A two-pole breaker has a lever in each pole, and a bar across their tips joins them. We need the lever, 1,000,000 a year.

It turns on a 2 mm steel pin, the datum for all sizes here, through 39° either side of straight forward. The case gives it a slot 8.8 mm wide and 14.8 mm high, whose front edges lie 5 mm ahead of the pin and must stop it at both ends.

A 1.2 mm wire link enters from the left, 7.2 mm deep, 5.2 mm from the pin and 66° above the lever's centre line. It pushes back with up to 14 N. On the right, the 0.35 mm leg of a return spring bears 5.5 mm from the pin, 159° above the centre line and 4.8 mm from mid-plane.

The bar's groove, about 2.2 mm high behind a 1.6 mm mouth, must snap on 12 mm from the pin. One finger moves both levers with less than 30 N.

The link's worst torque is 14 × 5.2 = 73 N mm, so a finger 12 mm out needs 73 / 12 = 6 N for each lever, before friction.

The lever is moulded in glass-filled PA6, which is stiff and insulates the finger. Its body is a drum 15.6 mm across and 8.5 mm wide, with 0.15 mm of play on each side of the slot. Solid, it would sink and cool slowly, so it is cored from both sides to a 1.2 mm rim and a 1.6 mm web.

A 3.4 mm rib from hub to rim surrounds the link's hole. The hole is blind, 7.3 mm deep, and takes the whole leg. A 1.8 mm peg on the right ends 5.6 mm from mid-plane, beyond the spring's leg.

The lever's flanks meet the slot's edges 8.9 mm from the pin. The case therefore takes a hard push at either end, and the link does not. The tip is a 1.6 mm neck with a 2.2 mm bead for the bar.

The model, in CadQuery:

```python
"""Handle."""

import math

import cadquery as cq

wall = 1.2
slope = 0.6
front = 64
handle_at = (59, 33)
throw = 78
drum_r = 7.8
drum_w = 8.5
slot_h = 14.8
bead_r = 12
bead_d = 2.2
neck = 1.6
handle_legs = 150
pin_d = 2
crank = 5.2
crank_angle = 66
link_d = 1.2
pin_play = 0.1
leg_r = 6
leg_angle = 38
peg_d = 1.8

top = drum_w / 2
floor = 0.8
draft = math.tan(math.radians(slope))
growth = 2 * (top - floor) * draft  # how much wider a rib is at its foot


def polar(r, angle):
    return r * math.cos(math.radians(angle)), r * math.sin(math.radians(angle))


def disc(d, z0, z1, at=(0, 0)):
    """A round pad from z0 to z1, narrowing by the mould's draft."""
    h = abs(z1 - z0)
    cone = cq.Solid.makeCone(d / 2, d / 2 - h * draft, h, cq.Vector(*at, z0), cq.Vector(0, 0, z1 - z0))
    return cq.Workplane(obj=cone)


def outline(*points):
    """A pad on the middle plane, symmetric about the x axis, from the points of its upper side."""
    lower = [(x, -y) for x, y in points if y]
    return cq.Workplane("XY").polyline(lower + list(reversed(points))).close().extrude(top, taper=slope)


def bar(width, length, angle):
    """A rib from the hub into the rim."""
    return (
        cq.Workplane("XY", origin=(0, 0, floor))
        .transformed(rotate=(0, 0, angle))
        .center(length / 2, 0)
        .rect(length, width + growth)
        .extrude(top - floor, taper=slope)
    )


# the shell's edge that stops the lever
corner_x, corner_y = front - handle_at[0], slot_h / 2
corner = polar(math.hypot(corner_x, corner_y), math.degrees(math.atan2(corner_y, corner_x)) - throw / 2)
stop_tip = 9.1 + 1.3 * (9.1 - corner[0]) / (corner[1] - 1.3)
step_tip = 10.2 + neck / 2 * (10.2 - 10.1) / (1.3 - neck / 2)

peg_angle = handle_legs - leg_angle + throw / 2
crank_at, peg_at = polar(crank, crank_angle), polar(leg_r, peg_angle)

# one half of the drum with its lever, hollowed between the ribs
half = (
    disc(2 * drum_r, 0, top)
    .union(outline((6.6, 3), corner, (stop_tip, 0)))
    .union(outline((6.6, 1.3), (10.1, 1.3), (step_tip, 0)))
    .union(outline((9.1, neck / 2), (bead_r, neck / 2)))
    .union(outline((bead_r - 0.7, bead_d / 2), (bead_r - 0.1, bead_d / 2), (bead_r + 0.9, 0.35)))
    .cut(disc(2 * (drum_r - wall), top, floor))
    .union(disc(4.6 + growth, floor, top))
    .union(bar(3.4, 1.2 * leg_r, crank_angle))
    .union(bar(2.2, 1.2 * leg_r, peg_angle))
)

pin_hole = cq.Workplane("XY").circle((pin_d + pin_play) / 2).extrude(drum_w, both=True)
link_hole = (
    cq.Workplane("XY", origin=(*crank_at, -3.05))
    .circle((link_d + pin_play) / 2)
    .extrude(top + 3.05)
)

result = (
    half.union(half.mirror("XY"))
    .union(disc(peg_d, -top, -5.6, peg_at))
    .cut(pin_hole)
    .cut(link_hole)
)
```
